Small pinion for the tilt drive of a camera head, 12 a year. It works greased and dry.

It meshes with a brass gear of module 0.6, 74 teeth, 20 degree pressure angle, at a centre distance of 27.6 mm. Distances along the shaft are from the gearmotor's front face. A mounting plate fills the first 2 mm, the brass teeth stand from 2.5 to 6.5 mm, and a wall follows at 11 mm. The motor's shaft is 3 mm in diameter and 10.5 mm long, with a flat 0.5 mm deep from 4 mm to its end. The large gear sees 1.2 N m at peak, in both directions, and the pinion must come off for service.

The centre distance leaves 2 × 27.6 / 0.6 - 74 = 18 teeth, just enough to cut at 20 degrees without undercut.

Peak torque here is 1.2 × 18 / 74 = 0.29 N m, or 54 N on a tooth. With a 4 mm face that is 54 / (4 × 0.6 × 0.29) = 78 MPa, easy for 42CrMo4, and steel on brass runs well. The blank is turned and the teeth are hobbed with 0.08 mm of backlash.

A hub on the wall side, 8 mm across and 4 mm long, takes an M2 set screw onto the shaft's flat, so the pinion can be removed. The hub is smaller than the 9.3 mm root circle, which lets the hob run out over it. The total length of 8 mm ends level with the shaft, 0.5 mm short of the wall.

The part in CadQuery (millimetres):

```python
"""Tilt pinion. Z runs along the shaft, away from the motor; z = 0 is the teeth's end face, 2.5 mm from the gearmotor's front face."""

from math import acos, cos, degrees, pi, radians, sin, tan
import cadquery as cq

TILT_MODULE = 0.6
TILT_PINION_TEETH = 18
TILT_FACE = 4


def polar(radius, angle):
    return radius * cos(radians(angle)), radius * sin(radians(angle))


def tooth_gap(module, teeth, face, backlash, depth=1.25):
    """The gap between two 20 degree involute teeth, on +X."""
    pitch, base = module * teeth / 2, module * teeth / 2 * cos(radians(20))
    radii = [pitch + k * module for k in (-depth, -0.55, 0, 0.55, 1.1)]
    involute = lambda r: tan(acos(base / r)) - acos(base / r)
    half = lambda r: degrees((pi * module / 2 + backlash) / (2 * pitch) - involute(pitch) + involute(max(r, base)))
    near, far = ([polar(r, s * half(r)) for r in radii] for s in (-1, 1))
    return (
        cq.Workplane("XY")
        .moveTo(*near[0])
        .spline(near[1:], includeCurrent=True)
        .threePointArc((radii[-1], 0), far[-1])
        .spline(far[-2::-1], includeCurrent=True)
        .threePointArc((radii[0], 0), near[0])
        .close()
        .extrude(face)
    )


def cut_teeth(blank, module, teeth, face, backlash):
    """Cuts all gaps, with a tooth on +X."""
    gap = tooth_gap(module, teeth, face, backlash)
    for i in range(teeth):
        blank = blank.cut(gap.rotate((0, 0, 0), (0, 0, 1), (i + 0.5) * 360 / teeth))
    return blank


BACKLASH = 0.08
TIP_RADIUS = TILT_MODULE * (TILT_PINION_TEETH + 2) / 2
BORE_D = 3
HUB_RADIUS, HUB_TOP = 4, 8
CHAMFER = 0.3
TILT_PINION_SCREW = (6, 0)

# gear blank with a hub above its teeth
pinion = (
    cq.Workplane("XY")
    .circle(TIP_RADIUS)
    .circle(BORE_D / 2)
    .extrude(TILT_FACE)
    .union(cq.Workplane("XY", origin=(0, 0, TILT_FACE)).circle(HUB_RADIUS).circle(BORE_D / 2).extrude(HUB_TOP - TILT_FACE))
)
pinion = pinion.faces(">Z").edges().chamfer(CHAMFER)
pinion = pinion.faces("<Z").edges(cq.selectors.RadiusNthSelector(0)).chamfer(CHAMFER)

pinion = cut_teeth(pinion, TILT_MODULE, TILT_PINION_TEETH, TILT_FACE, BACKLASH)

# set screw hole, from the hub's +X side into the bore
screw_z, screw_y = TILT_PINION_SCREW
pinion = pinion.cut(cq.Workplane("YZ", origin=(0, screw_y, screw_z)).circle(2 / 2).extrude(HUB_RADIUS))

result = pinion
```
